The standing body of a self-inking stamp. Datum: desk level at its centre; x along, y to the back, z up.

- A 2.5 x 72 mm cross axle moves at y 0 between stops at z 29.7 and 4.4. Arms, 7.5 x 3.5 mm, carry it from above at x ±32.6 to 36.1 and end 3 mm below it. With the axle at the bottom, the yoke that joins them, a channel open below round the spring, reaches down to z 46.7 within x ±8 and rises from there to z 50.4 at x ±31.2; the cover's two hooks, at y ±9.5 within x ±4, reach down to z 44.1.
- The die holder on it must make half a turn on the way. It is 58.6 x 24 mm at the die, whose face is 5.1 mm from the axle, and 54 mm long on the axle's other side. Its pins sit 5.8 mm from the axle: one of 2.5 mm opposite the die, to x ±30.8, and two of 5 mm at the sides, to x ±29.2.
- An ink tray, 62 x 27 x 7.5 mm, underside at z 34, leaves forwards. Its top has a groove, 5 mm wide and 0.9 mm deep, from y -9 to the back, and a dimple 0.5 mm deep at x ±25. A boss 16 mm wide reaches back to y 15.8, for a finger to push.
- A spring, 13.2 mm inside, stands at z 43.5 and pushes 15.7 N.
- A cover slides outside; 76.3 x 33 mm is clear within it, and 30.2 mm across at x ±34.6, narrowing to 29.8 mm at z 50 when the cover is fully down. Its latches, at y ±4.2, need holds topping out at z 39.9 and 30.9, 5.5 N each.
- Two soft feet go underneath.
- Short push: 120 N. Indoors. 200,000 a year.

One ABS moulding does all the guiding, so the positions that time the turn come from one mould. Four slides form its sides.

- Two hollow legs take the arms. Their slots open only inwards and end where the axle must stop at the bottom; a block on each leg stops it at the top.
- Behind each slot is a rack of two teeth at a pitch of π x 5.8 / 2 = 9.1 mm, a quarter turn each. Below it a 2.7 mm track holds the 2.5 mm pin, and so the die, level above the paper.
- Ledges from x 29.6 carry 1.4 mm of each tray end. Two springy tongues in the 1.8 mm deck click into the tray.
- The axle enters through one leg at z 28.2, where it never rests. Two ribs narrow that hole to 2.3 mm and keep the wire in.
- Notches in the legs' outer faces, with a groove in their roofs, hold the latches.

CAD program (CadQuery, mm):

```python
"""Frame."""

import cadquery as cq
from math import cos, pi, radians, sin, tan

PLAY = 0.2  # running clearance between mouldings
DRAFT = 0.6
WALL, RIB, ROOT_R, LEAD_IN = 1.6, 1.1, 0.5, 0.4
THROUGH = 120
TRAY_Z = 34
TRAY_W = 27
TRAY_H = 7.5
TRAY_R = 1.5
PAD_Z = 34.1
INK_Z = PAD_Z + 0.7  # the die's face at rest; the play of tray and axle leaves it 0.4 deep in the pad
SIDE_GUIDE_Y = 12  # the tray runs between two upright faces that reach so far each way
KEY_L, KEY_W, KEY_H = 18, 4, 0.9  # rib under the deck on which the tray's groove stops
PIP_X, PIP_R, PIP_H = 25, 2.5, 0.6  # two detents of the tray
TONGUE_ROOT, TONGUE_L, TONGUE_W, SLIT = 10, 17.5, 5, 1
FINGER_L, FINGER_Y, FINGER_TOP = 15, 9.5, 45  # notch in the back of the deck, for the finger that pushes the tray out
AXLE_D = 2.5
AXLE_Z, REACH = 29.7, 0.7  # axle at rest, and how far the die can go below the feet
ENTRY_AT = 1.5  # hood travel at which the axle goes in: it never rests there
ENTRY_GAP, ENTRY_RIB = 2.3, 0.4  # two crush ribs in its way in: it is pushed past them, and can't slide back out
STROKE = 2 * AXLE_Z - INK_Z + REACH
BORE = TRACK = AXLE_D + PLAY  # the wire runs in the yoke's eyes and in the legs' slots and tracks
ROLL_R, STUD_D, SHOULDER_D = 5.8, TRACK - PLAY, 5  # pitch radius and pins of the carrier's pinion
TOOTH_PITCH = pi * ROLL_R / 2
GUIDE_Z, GUIDE_X, GUIDE_BACK = INK_Z / 2, 27.7, 6.3
STUD_TURN, SHOULDER_TURN = 80, 84  # degrees over which each pin lies on its tooth
BACKLASH = 0.8  # round the studs, so that one end of the carrier may run ahead of the other
LIP_T, LIP_W = 1, 9  # a lip in front of the slot closes the studs' track above the paper
FOOT_T = 1.8
FOOT_LIP = 0.2
SEAT_FLARE = 30
PEG_D = 2
PEG_Y = 6.9
WELL_T = 3.6
WELL_W = 7.2
LEG_X, LEG_T, LEG_W, LEG_BULGE, LEG_EDGE = 34.6, 6.8, 30, 2.3, 1
HOLLOW_T, HOLLOW_W, HOLLOW_BULGE = 4.5, 24, 1.25
LEG_IN, LEG_OUT = LEG_X - LEG_T / 2, LEG_X + LEG_T / 2
FRAME_W, BOW = 32, 1.2
FRAME_TOP, POST_TOP, POST_W = 50, 56, 10  # a post on each leg lengthens the hood's guide
RAIL_Z, RAIL_TOP, RAIL_T, RAIL_R, RAIL_BLEND = 1.1, 6.6, 2.3, 2, 1
OPENING_TOP = 13.1  # the lip's top: print opening and track flare downward from here
LEDGE_X, LEDGE_T = 29.6, 1.5
STOP_W = 6  # block under each ledge, against which the axle rests
DECK_Z = TRAY_Z + TRAY_H + PLAY
DECK_TOP = DECK_Z + 1.8
DECK_RIB_X, DECK_RIB_T, DECK_RIB_H = 8.7, 1.3, 2.8
HOOD_ROWS = (26, 84.4, 37), (58.5, 82.6, 36.4), (91, 78.5, 35.8)  # height, length, width
HOOD_BULGE, HOOD_CORNER, HOOD_EDGE = 2.5, 6.5, 6
HOOD_T = 1.4
HEIGHT, ARCH_R = 90.8, 150
RIM_Z = 26.5
SEAM = 0.1
ARM_W = 7.5
SPIGOT_D, SPIGOT_T, SPIGOT_H = 12.8, 1.2, 4
BUTTON_Z = 38.5
NUB_L = 1.1
NUB_TOP = 4.4
CLAW_NECK, CLAW_L, CLAW_H = 0.3, 0.35, 0.35  # a claw on each nub hooks into a groove in the notch's roof
NOTCH_IN, NOTCH_OUT, NOTCH_H, NOTCH_DEPTH, RAMP_ANGLE = 2.6, 9.5, 3.9, 2.4, 55  # nub and notch have a sloped foot
LOCK_TRAVEL = NUB_L + PLAY
LOCK_AT = 3, 12  # hood travel for changing the pad and for cleaning the die


def cushion(length, width, end_bulge, side_bulge, corner):
    """An outline of four arcs with round corners."""
    x, y = length / 2 - end_bulge, width / 2 - side_bulge
    outline = (
        cq.Workplane()
        .moveTo(x, -y)
        .threePointArc((length / 2, 0), (x, y))
        .threePointArc((0, width / 2), (-x, y))
        .threePointArc((-length / 2, 0), (-x, -y))
        .threePointArc((0, -width / 2), (x, -y))
        .close()
    )
    face = cq.Face.makeFromWires(outline.val())
    return face.fillet2D(corner, face.Vertices()).outerWire()


def leg_plan(z, grow=0):
    """The right leg's outline at that height."""
    outline = cushion(LEG_T + 2 * grow, LEG_W + 2 * grow, LEG_BULGE, 0.2, LEG_EDGE + grow)
    return cq.Workplane(obj=outline.moved(cq.Location((LEG_X, 0, z)))).toPending()


def deck_plan(z, grow=0):
    """The bowed outline between the middles of the legs."""
    y = FRAME_W / 2 + grow
    return (
        cq.Workplane(origin=(0, 0, z))
        .moveTo(-LEG_X, BOW - y)
        .threePointArc((0, -y), (LEG_X, BOW - y))
        .lineTo(LEG_X, y - BOW)
        .threePointArc((0, y), (-LEG_X, y - BOW))
        .close()
    )


def drafted(outline, depth, angle=DRAFT):
    """A prism that hangs from a level outline and narrows by that angle."""
    foot = outline.offset2D(-depth * tan(radians(angle)), "intersection")[0]
    foot = foot.moved(cq.Location((0, 0, -depth)))
    return cq.Workplane(obj=cq.Solid.makeLoft([outline, foot], True))


def between_legs(top, depth, deck_grow, leg_grow, angle):
    """A block within the bowed outline that hangs between the legs and narrows by that angle."""
    narrowing = depth * tan(radians(angle))
    outlines = [deck_plan(top, deck_grow).val(), deck_plan(top - depth, deck_grow - narrowing).val()]
    leg = drafted(leg_plan(top, leg_grow).val(), depth, -angle)
    return cq.Workplane(obj=cq.Solid.makeLoft(outlines, True)).cut(leg).cut(leg.mirror("YZ"))


def spigot():
    """The ring that centres an end of the spring."""
    r, slope = SPIGOT_D / 2, SPIGOT_H / tan(radians(89))
    return (
        cq.Workplane("XZ")
        .polyline([(r - SPIGOT_T, 0), (r, 0), (r - slope, SPIGOT_H), (r - SPIGOT_T + slope, SPIGOT_H)])
        .close()
        .revolve(360, (0, 0, 0), (0, 1, 0))
    )


def leg_hollow():
    """The right leg's three hollows. The middle one guides the yoke's arm, and has the slot for the axle."""
    slot_end = AXLE_Z - STROKE + PLAY / 2
    flare = (FRAME_TOP - slot_end) * sin(radians(DRAFT))
    depth = POST_TOP - FOOT_T - WALL
    top = (LEG_X, 0, POST_TOP)
    hollow = drafted(cushion(HOLLOW_T, HOLLOW_W, HOLLOW_BULGE, 0.1, 0.7).moved(cq.Location(top)), depth)
    y = ARM_W / 2 + PLAY + RIB
    foot_y = y + depth * tan(radians(DRAFT))
    ribs = (
        cq.Workplane("YZ", origin=top)
        .polyline([(-y, 0), (-foot_y, -depth), (foot_y, -depth), (y, 0)])
        .close()
        .extrude(HOLLOW_T, both=True)
    )
    arm = cq.Workplane(origin=top).rect(HOLLOW_T, ARM_W + 2 * PLAY).extrude(-depth, taper=DRAFT)
    slot = (
        cq.Workplane("YZ", origin=(LEG_IN - SEAM, 0, 0))
        .moveTo(-TRACK / 2, slot_end)
        .threePointArc((0, slot_end - TRACK / 2), (TRACK / 2, slot_end))
        .lineTo(TRACK / 2 + flare, FRAME_TOP)
        .lineTo(-TRACK / 2 - flare, FRAME_TOP)
        .close()
        .extrude(LEG_T / 2)
    )
    return hollow.cut(ribs).union(arm).union(slot)


def flank(room_d, turn):
    """Three points of the cycloidal tooth flank that leaves a pin of the pinion that room over that turn."""
    r = room_d / 2
    return [(ROLL_R * cos(t) + r * sin(t / 2), ROLL_R * (t - sin(t)) + r * cos(t / 2)) for t in map(radians, (0, 0.55 * turn, turn))]


def turning_guide():
    """A rack of two teeth, a rail above it, and below it a track of two walls that holds the die level as it lands."""
    inner = flank(STUD_D + BACKLASH, STUD_TURN)
    outer = [(y, TOOTH_PITCH - z) for y, z in flank(SHOULDER_D + PLAY, SHOULDER_TURN)]
    wall, lip = TRACK / 2, LEDGE_X + PLAY
    back = [(LEDGE_X, wall), (LEG_X, wall), (LEG_X, GUIDE_BACK), (LEDGE_X, GUIDE_BACK)]
    front = [(lip, -wall), (lip, -wall - LIP_T), (LEG_X, -wall - LIP_T - LIP_W), (LEG_X, -wall)]
    track = cq.Workplane(origin=(0, 0, OPENING_TOP))
    guide = track.polyline(back).close().extrude(FOOT_T - OPENING_TOP, taper=DRAFT)
    guide = guide.union(track.polyline(front).close().extrude(FOOT_T - OPENING_TOP, taper=DRAFT))
    guide = guide.union(track.polyline(back).close().extrude(TRAY_Z - LEDGE_T / 2 - OPENING_TOP))
    (y, z), mouth = inner[2], GUIDE_Z - OPENING_TOP
    guide = guide.cut(
        cq.Workplane("YZ", origin=(LEDGE_X, 0, GUIDE_Z))
        .polyline([(wall, -mouth), (y, -z), (GUIDE_BACK, -z), (GUIDE_BACK, z), (y, z), (wall, mouth)])
        .close()
        .extrude(LEG_IN - LEDGE_X)
    )
    tooth = (
        cq.Workplane("YZ", origin=(GUIDE_X, 0, GUIDE_Z))
        .moveTo(*inner[0])
        .threePointArc(inner[1], inner[2])
        .lineTo(*outer[2])
        .threePointArc(outer[1], outer[0])
        .lineTo(GUIDE_BACK, outer[0][1])
        .lineTo(GUIDE_BACK, inner[0][1])
        .close()
        .extrude(LEG_X - GUIDE_X)
    )
    return guide.union(tooth).union(tooth.mirror("XY", (0, 0, GUIDE_Z)))


def claw(length):
    """The claw of a nub, or the groove for it: points inward and up from the leg's face."""
    return [(0, 0), (CLAW_NECK, 0), (CLAW_NECK + CLAW_L, CLAW_H), (length - CLAW_H, CLAW_H), (length, 0)]


def lock_cuts(outline, out):
    """That outline, cut across the right leg on both sides and at both heights of the lock."""
    cut = (
        cq.Workplane("XZ", origin=(LEG_OUT, -NOTCH_IN, BUTTON_Z + NUB_TOP))
        .polyline([(-x, z) for x, z in outline])
        .close()
        .extrude(out - NOTCH_IN)
    )
    upper, lower = [cut.translate((0, 0, -travel)) for travel in LOCK_AT]
    return upper.union(lower).mirror("XZ", union=True)


def notches():
    return lock_cuts([(0, 0), (NOTCH_DEPTH, 0), (NOTCH_DEPTH, NOTCH_DEPTH * tan(radians(RAMP_ANGLE)) - NOTCH_H), (0, -NOTCH_H)], NOTCH_OUT)


def claw_grooves():
    """They run out sideways, where the leg's face curves away."""
    return lock_cuts([*claw(LOCK_TRAVEL), (0, -LOCK_TRAVEL)], FRAME_W)


def finger_notch():
    """Room for the finger that pushes the tray out from behind."""
    depth = FRAME_W / 2 + 1 - FINGER_Y
    flare = depth * tan(radians(1))
    outline = (
        cq.Sketch()
        .rect(FINGER_L + 2 * flare, FINGER_TOP - TRAY_Z + 2 * flare)
        .vertices()
        .fillet(TRAY_R + flare)
    )
    return (
        cq.Workplane("XZ", origin=(0, FINGER_Y + depth, (TRAY_Z + FINGER_TOP) / 2))
        .placeSketch(outline)
        .extrude(depth, taper=1)
    )


def print_opening():
    return between_legs(OPENING_TOP, OPENING_TOP, -RAIL_T, 0, -1)


def tongue_slits():
    """The slits that free two springy tongues in the deck."""
    y = TONGUE_W / 2
    return (
        cq.Workplane(origin=(TONGUE_ROOT, 0, DECK_TOP))
        .polyline([
            (0, y), (TONGUE_L, y), (TONGUE_L, -y), (0, -y),
            (0, -y - SLIT), (TONGUE_L + SLIT, -y - SLIT), (TONGUE_L + SLIT, y + SLIT), (0, y + SLIT),
        ])
        .close()
        .extrude(TRAY_Z - DECK_TOP)
        .mirror("YZ", union=True)
    )


def hood_form(inset):
    """The body that lies so far inside the hood's outer body."""
    rows = [
        cushion(length, width, HOOD_BULGE, BOW, HOOD_CORNER).offset2D(-inset)[0].moved(cq.Location((0, 0, z)))
        for z, length, width in HOOD_ROWS
    ]
    arch = cq.Workplane("XZ", origin=(0, THROUGH / 2, HEIGHT - ARCH_R)).circle(ARCH_R - inset).extrude(THROUGH)
    form = cq.Workplane(obj=cq.Solid.makeLoft(rows)).intersect(arch)
    return form.faces(">Z").edges().fillet(HOOD_EDGE - inset)


# Two legs blend into a bowed base, of which the print opening leaves two rails
frame = deck_plan(RAIL_Z).extrude(RAIL_TOP - RAIL_Z).edges("%CIRCLE and >Z").fillet(RAIL_R)
leg = leg_plan(FOOT_T).extrude(FRAME_TOP - FOOT_T)
frame = frame.union(leg).union(leg.mirror("YZ"))
frame = (
    frame.edges()
    .filter(lambda e: abs(e.Center().x) > 1 and FOOT_T + 1 < e.Center().z < RAIL_TOP + 1)
    .fillet(RAIL_BLEND)
)
frame = frame.edges(">Z").chamfer(LEAD_IN)
frame = frame.cut(print_opening())
seat = drafted(leg_plan(FOOT_T, FOOT_LIP + SEAM).val(), FOOT_T, -SEAT_FLARE)
frame = frame.cut(seat).cut(seat.mirror("YZ"))

# A post on each leg, for the hood's end rib to run on
post = (
    leg_plan(FRAME_TOP - LEAD_IN)
    .extrude(POST_TOP - FRAME_TOP + LEAD_IN)
    .intersect(cq.Workplane(origin=(LEG_X, 0, 0)).box(LEG_T, POST_W, THROUGH, centered=(False, True, True)))
    .edges("%CIRCLE and >Z")
    .chamfer(LEAD_IN)
)
frame = frame.union(post).union(post.mirror("YZ"))

# Turning guides, the tray's ledges and side guides, and the axle's stops
guides = turning_guide()
for z, half in (TRAY_Z - LEDGE_T, TRAY_W / 2), (AXLE_Z + AXLE_D / 2, STOP_W / 2):
    guides = guides.union(
        cq.Workplane("XZ")
        .polyline([(LEDGE_X, z), (LEG_X, z), (LEG_X, TRAY_Z), (LEDGE_X, TRAY_Z)])
        .close()
        .extrude(half, both=True, taper=DRAFT)
    )
x, y = LEG_IN + SIDE_GUIDE_Y * tan(radians(DRAFT)), LEG_W / 2 - 1
guides = guides.union(
    cq.Workplane(origin=(0, 0, TRAY_Z - PLAY))
    .polyline([(LEG_IN, 0), (x, -SIDE_GUIDE_Y), (LEG_X, -y), (LEG_X, y), (x, SIDE_GUIDE_Y)])
    .close()
    .extrude(TRAY_H + 3 * PLAY)
)
frame = frame.union(guides).union(guides.mirror("YZ"))

# Deck with a rim, the tray's stop rib, and the spring's spigot between two ribs
deck = (
    cq.Workplane("XZ", origin=(0, 0, DECK_Z + FRAME_TOP / 2))
    .rect(THROUGH, FRAME_TOP)
    .extrude(FRAME_W, both=True, taper=DRAFT)
    .intersect(deck_plan(0).extrude(FRAME_TOP))
)
frame = frame.union(deck)
pocket = between_legs(FRAME_TOP, FRAME_TOP - DECK_TOP, -WALL, -0.15, DRAFT)
frame = frame.cut(pocket.edges("<Z").fillet(ROOT_R))
frame = frame.union(
    cq.Workplane("XZ", origin=(0, 0, DECK_Z))
    .rect(KEY_W, 2 * KEY_H)
    .extrude(KEY_L / 2, both=True, taper=DRAFT)
)
frame = frame.union(spigot().translate((0, 0, DECK_TOP)))
frame = frame.union(
    cq.Workplane(origin=(0, 0, DECK_TOP))
    .rarray(2 * DECK_RIB_X, 1, 2, 1)
    .rect(DECK_RIB_T, FRAME_W - WALL)
    .extrude(DECK_RIB_H, taper=DRAFT)
)
frame = frame.cut(finger_notch())

# Springy tongues whose pips click into the tray
frame = frame.cut(tongue_slits())
pip = (
    cq.Workplane(origin=(PIP_X, 0, DECK_Z - PIP_H + PIP_R))
    .sphere(PIP_R, direct=(0, 1, 0))
    .intersect(cq.Workplane(origin=(PIP_X, 0, DECK_Z + PLAY)).rect(2 * PIP_R, 2 * PIP_R).extrude(-PIP_R))
)
frame = frame.union(pip).union(pip.mirror("YZ"))
for cut in leg_hollow(), notches(), claw_grooves():
    frame = frame.cut(cut).cut(cut.mirror("YZ"))

# The axle's way in, half way between its rest and the first lock, narrowed by two ribs
entry = cq.Workplane("YZ", origin=(-LEG_X, 0, AXLE_Z - ENTRY_AT))
way_in = entry.circle(BORE / 2).extrude(-LEG_T)
way_in = way_in.cut(entry.rect(BORE, ENTRY_RIB).extrude(-LEG_T))
way_in = way_in.union(entry.rect(ENTRY_GAP, ENTRY_RIB).extrude(-LEG_T))
frame = frame.cut(way_in)

# Floors of the legs: holes for the foot's pegs and for the eye of the yoke
frame = (
    frame.copyWorkplane(cq.Workplane(cq.Plane((0, 0, FOOT_T), (1, 0, 0), (0, 0, -1))))
    .rarray(2 * LEG_X, 2 * PEG_Y, 2, 2)
    .cskHole(PEG_D, PEG_D + 2 * LEAD_IN, 82, WALL)
)
frame = frame.cut(
    cq.Workplane()
    .rarray(2 * LEG_X, 1, 2, 1)
    .rect(WELL_T, WELL_W)
    .extrude(FOOT_T + WALL)
    .edges("|Z")
    .fillet(ROOT_R)
)

# The legs' edges and top corners are eased to clear the hood's taper at full stroke
y = LEG_W / 2
frame = frame.cut(
    cq.Workplane("YZ", origin=(LEG_X, 0, 0))
    .polyline([(y + PLAY, 2 * RIM_Z - FRAME_TOP), (y + PLAY, FRAME_TOP), (y - PLAY, FRAME_TOP)])
    .close()
    .extrude(WALL, both=True)
    .mirror("XZ", union=True)
    .mirror("YZ", union=True)
)
frame = frame.intersect(hood_form(HOOD_T + 2 * PLAY).translate((0, 0, -STROKE)))

result = frame
```
